A bass-reflex speaker needs a front that covers its baffle, leads the sound out and carries the grille. Datum: x from the centreline, h from the box's foot, z forward from the baffle; mm.
- Box: 215 wide, 390 high.
- Baffle, 9 thick: fixing holes of 10 at x ±84, h 128 and 322.
- Port holes of 25 at x ±60, h 42, each ringed by a foam cushion, 25 to 39 across and 3 thick, which must be squeezed airtight.
- Woofer at (0,175), moving part 108 across, 5 proud. Tweeter at (35,305), 52 across. Small tweeter at (-42,305), 27 across, 3 proud.
- Grille: flat seat at z 52, about 194 wide, h 72 to 374. Its four pegs enter rubber sockets that need 8 mm holes in a 2.8 wall at x ±68, h 107 and 345. It is pulled off by hand.
- Depth at most 85.
- Two per system, 200,000 a year.

At 200,000 a year one tool can form the shell, both ducts and the three horns, so there are no loose tubes to fit. The part is injection moulded in HIPS with a 2.8 mm wall, which also suits the grille's sockets. On the sloping top the inside is the outside moved 2.8 mm back and 1.7 mm down, which keeps the full wall; moved straight back, it would leave only 1.3 mm.

The slope is steep so that the flat seat carries the whole grille. The profile's corner lies at h 366, z 70, which takes the flat to h 375.5 in the middle, 1.5 mm past the grille's top edge. With the corner at h 348 the flat would end at h 364, and the grille would overhang the slope by 10 mm, with a gap of up to 11 mm.

Each duct is 25 mm wide at the baffle and flares towards its mouth, which slows the air where it leaves. The duct ends 2 mm off the baffle and squeezes the 3 mm cushion by a third, which seals the joint without needing exact lengths.

The horns start 8 mm off the baffle, clear of the woofer's moving edge. The woofer's opens from 122 to 136 mm.

Four hollow posts, about 12 mm wide at their feet, stand on the baffle and set the depth. Their 9.9 mm ends go 8 mm into its holes and are glued. Coring them lessens the sink marks on the face but doesn't prevent them: the posts' walls are still 3.6 mm thick where they meet the 2.8 mm face. The marks lie behind the grille.

The part in FreeCAD (millimetres):

```python
"""Speaker front."""

import math
import FreeCAD as App
import Part
from FreeCAD import Vector

HEIGHT = 390
WALL = 2.8
BOX_W = 215
SPEAKER_BOW = 350
GRILLE_SEAT = 52
GRILLE_FOOT = (93, 90, 72)
PORT_X, PORT_H, PORT_D = 60, 42, 25
PORT_MOUTH = [(15, 38), (28, 55), (55, 64), (80, 63), (89, 40), (80, 15), (55, 15), (28, 23)]
WOOFER, TWEETER, SUPER_TWEETER = (0, 175), (35, 305), (-42, 305)
FRONT_PEGS = [(x, h) for x in (-84, 84) for h in (128, 322)]
GRILLE_PEGS = [(x, h) for x in (-68, 68) for h in (107, 345)]
PEG_HOLE = 10


def posts(places, d, start, end, draft=0):
    """Round posts from z = start to z = end; they narrow on the way by the draft."""
    length = abs(end - start)
    along = Vector(0, 0, end - start)
    end_r = d / 2 - length * math.tan(math.radians(draft))
    solids = []
    for x, y in places:
        foot = Vector(x, y, start)
        if draft:
            solids.append(Part.makeCone(d / 2, end_r, length, foot, along))
        else:
            solids.append(Part.makeCylinder(d / 2, length, foot, along))
    return Part.makeCompound(solids)


def bowed(profile, radius):
    """Sweeps a (height, forward) profile across the front on a bow."""
    reach = 11400 / radius
    centre, axis = Vector(0, 0, -radius), Vector(0, 1, 0)
    return profile.rotated(centre, axis, -reach).revolve(centre, axis, 2 * reach)


def port(wall):
    """The air in the right port; with a wall, the duct round it."""
    sections = []
    for z, size, rounded in (38, 0, 1), (54, 0.62, 0.3), (80, 1.2, 0):
        level = z - wall * 0.7
        middle = Vector(PORT_X, PORT_H, level)
        rays = [Vector(x, y, level) - middle for x, y in PORT_MOUTH]
        points = [middle + ray * (size + (10 * rounded + wall * 0.7) / ray.Length) for ray in rays]
        curve = Part.BSplineCurve()
        curve.interpolate(Points=points, PeriodicFlag=True)
        sections.append(Part.Wire([curve.toShape()]))
    flare = Part.makeLoft(sections, True, False, False, 8)
    return flare.fuse(posts([(PORT_X, PORT_H)], PORT_D + 1 + 2 * wall, 50, 2 if wall else -1, 0.6))


def side_plan(side, top):
    """The plan between the rounded sides, which rise square from the back."""
    foot, dx, dz = side + 0.5, 21.5, top + 1
    r = (dx**2 + dz**2) / (2 * dx)
    half = math.atan2(dz, r - dx) / 2
    mid_x, mid_z = foot - r + r * math.cos(half), -1 + r * math.sin(half)
    left, right = Vector(-foot, 0, -1), Vector(foot, 0, -1)
    top_right, top_left = Vector(side - 21, 0, top), Vector(21 - side, 0, top)
    outline = [
        Part.LineSegment(left, right),
        Part.Arc(right, Vector(mid_x, 0, mid_z), top_right),
        Part.LineSegment(top_right, top_left),
        Part.Arc(top_left, Vector(-mid_x, 0, mid_z), left),
    ]
    return Part.Face(Part.Wire([line.toShape() for line in outline])).extrude(Vector(0, 400, 0))


def grille_seat(wall):
    """The room for the grille: a bowed foot between two slanting lines."""
    foot_x, foot_h, sag = GRILLE_FOOT
    start, depth = 80 - wall, 80 - GRILLE_SEAT
    rise = foot_h - sag
    r = (foot_x**2 + rise**2) / (2 * rise)
    bow = posts([(0, sag - 1 + r)], 2 * (r + wall + 2), start, start - depth, 4)
    tip = foot_h - 1 - foot_x * 26 / (150 - foot_x)  # where the slanting lines meet
    slant = math.hypot(150, foot_h + 25 - tip) / 150  # height per mm square to a slanting line
    drop = (wall + 2) * slant
    corners = [
        (0, tip - drop),
        (150, foot_h + 25 - drop),
        (150, 420),
        (-150, 420),
        (-150, foot_h + 25 - drop),
        (0, tip - drop),
    ]
    plan = Part.Face(Part.makePolygon([Vector(x, y, start) for x, y in corners]))
    lean = depth * math.tan(math.radians(4)) * slant
    return plan.extrude(Vector(0, lean, -depth)).common(bow)


def speaker_body(wall=0):
    """The speaker's front as a solid; with a wall, the room inside it."""
    side = BOX_W / 2 - wall
    drop = 0.6 * wall  # the inside of the top's slope also moves down, which keeps the full wall there
    curve = Part.BezierCurve()
    curve.setPoles([Vector(0, -2, 63), Vector(0, 25, 83), Vector(0, 100, 66)])
    corners = [
        (100, 66),
        (120, 70),
        (366 - drop, 70),  # the flat seat reaches past the grille's top edge
        (HEIGHT + 2 - drop, 21),
        (HEIGHT + 2 - drop, -30),
        (-2, -30),
        (-2, 63),
    ]
    lines = Part.makePolygon([Vector(0, h, z) for h, z in corners])
    profile = Part.Face(Part.Wire([curve.toShape()] + lines.Edges))
    air = port(wall)

    # a block that narrows by 1 degree on all four sides towards the front
    end = HEIGHT / 2 - wall
    lean = 78 * math.tan(math.radians(1))
    body = Part.makeWedge(
        -side, 0, -end, lean - end, lean - side,
        side, 78, end, end - lean, side - lean,
    )
    body.rotate(Vector(0, 0, 0), Vector(1, 0, 0), 90)
    body.translate(Vector(0, HEIGHT / 2, 0))

    body = body.common(side_plan(side, 78 - wall))
    body = body.common(bowed(profile, SPEAKER_BOW).translated(Vector(0, 0, -wall)))
    body = body.cut(grille_seat(wall))
    body = body.cut(air)
    body = body.cut(air.mirror(Vector(0, 0, 0), Vector(1, 0, 0)))
    for at, mouth, throat in (WOOFER, 136, 122), (TWEETER, 62, 46), (SUPER_TWEETER, 44, 28):  # horns
        base = Vector(*at, 8 if wall else 7)
        body = body.cut(Part.makeCone(throat / 2 + wall, mouth / 2 + wall, 46, base))
    return body


front = speaker_body().cut(speaker_body(WALL))
front = front.fuse(posts(FRONT_PEGS, 13, GRILLE_SEAT - 1, 0, 0.7))
front = front.fuse(posts(FRONT_PEGS, PEG_HOLE - 0.1, 0, -8, 0.5))
front = front.cut(posts(FRONT_PEGS, 6.8, -8, GRILLE_SEAT - WALL, 0.5))
front = front.cut(posts(GRILLE_PEGS, 8, GRILLE_SEAT - WALL, GRILLE_SEAT))

result = front.removeSplitter()
Part.show(result)
```
